The lowest point of a drone's spray tank needs a threaded outlet, so that the cap with its hose can come off for cleaning.
- Tank: HDPE, 3 mm wall. The outlet goes on a flat round floor 46 mm across, facing down, with a 26 mm hole in its middle.
- Cap: 36 mm thread of 3 mm pitch. When tight, its skirt reaches 14.3 mm from the outlet's lip toward the tank.
- A flat gasket, 37 mm outside and 20 mm inside, seals on the lip.
- The joint to the tank is permanent, must not leak, and takes the hand torque of the cap and tugs on the hose.
- The tank must drain through it without a rim that holds liquid back.
- 200 a year, in contact with farm chemicals.

HDPE bonds badly to glue but welds well to itself, so this is HDPE, turned round and spin-welded to the floor.

The foot is 40 mm across, which stays on the 46 mm flat. Outside the hole it offers π/4 × (40² − 26²) = 726 mm² for the weld. A pilot of 25.85 mm centres it in the hole while it spins. The pilot is 2 mm long, 1 mm less than the wall's thickness. Spinning melts away about 0.5 mm under the foot, and a pilot as long as the wall is thick would then stand about 0.5 mm proud inside, a rim that holds liquid back. This one ends about 0.5 mm below the tank's inner floor.

The lip stands 19 mm off the tank. With a foot 2.5 mm high, the cap's skirt stops 2.2 mm short of it, and the gasket is always squeezed first. The thread runs 12 mm from the lip. Below it a groove, 32 mm in diameter and 4.5 mm wide, lets the threading tool run out. The bore is 20 mm, like the gasket's, and leaves a broad sealing face with a 1.5 mm chamfer outside.

CAD program (build123d, mm):

```python
"""Outlet neck."""

from build123d import *

SLIP = 0.15
TANK_WALL = 3
PILOT_L = TANK_WALL - 1  # the weld sinks it about 0.5 mm deeper, and it must not stand proud inside
OUTLET_D = 36
OUTLET_L = 19
OUTLET_MOUTH = 20
OUTLET_NECK = (OUTLET_D, OUTLET_L, OUTLET_MOUTH, 0)
NECK_FOOT, NECK_RELIEF, NECK_PILOT = (2, 2.5), (2, 4.5), 3  # a side and high
LOW = (Align.CENTER, Align.CENTER, Align.MIN)
CUT = Mode.SUBTRACT
Z = Vector(0, 0, 1)


def rod(start, along, d, length, mode=Mode.ADD):
    with Locations(Plane(origin=start, z_dir=along)):
        Cylinder(d / 2, length, align=LOW, mode=mode)


def spun(*points):
    """A profile of (radius, z), revolved about z."""
    with BuildSketch(Plane.XZ) as profile:
        Polygon(*points, align=None)
    revolve(profile.sketch, Axis.Z)


def tank_neck(d, length, mouth, ledge):
    """Spin-welded to the tank by its foot; z = 0 is the lip, and z points away from the tank, which is down once it is fitted."""
    r, foot, pilot = d / 2, NECK_FOOT[1] - length, (mouth - SLIP) / 2 + NECK_PILOT
    with BuildPart() as p:
        spun((mouth / 2, 0), (r - 1.5, 0), (r, -1.5), (r, foot + NECK_RELIEF[1]), (r - NECK_RELIEF[0], foot + NECK_RELIEF[1]), (r - NECK_RELIEF[0], foot),
             (r + NECK_FOOT[0], foot), (r + NECK_FOOT[0], -length), (pilot, -length), (pilot, -length - PILOT_L), (mouth / 2, -length - PILOT_L))
        if ledge:
            rod((0, 0, 0), -Z, mouth + 2 * ledge, ledge, CUT)
    return p.part


result = tank_neck(*OUTLET_NECK)
```
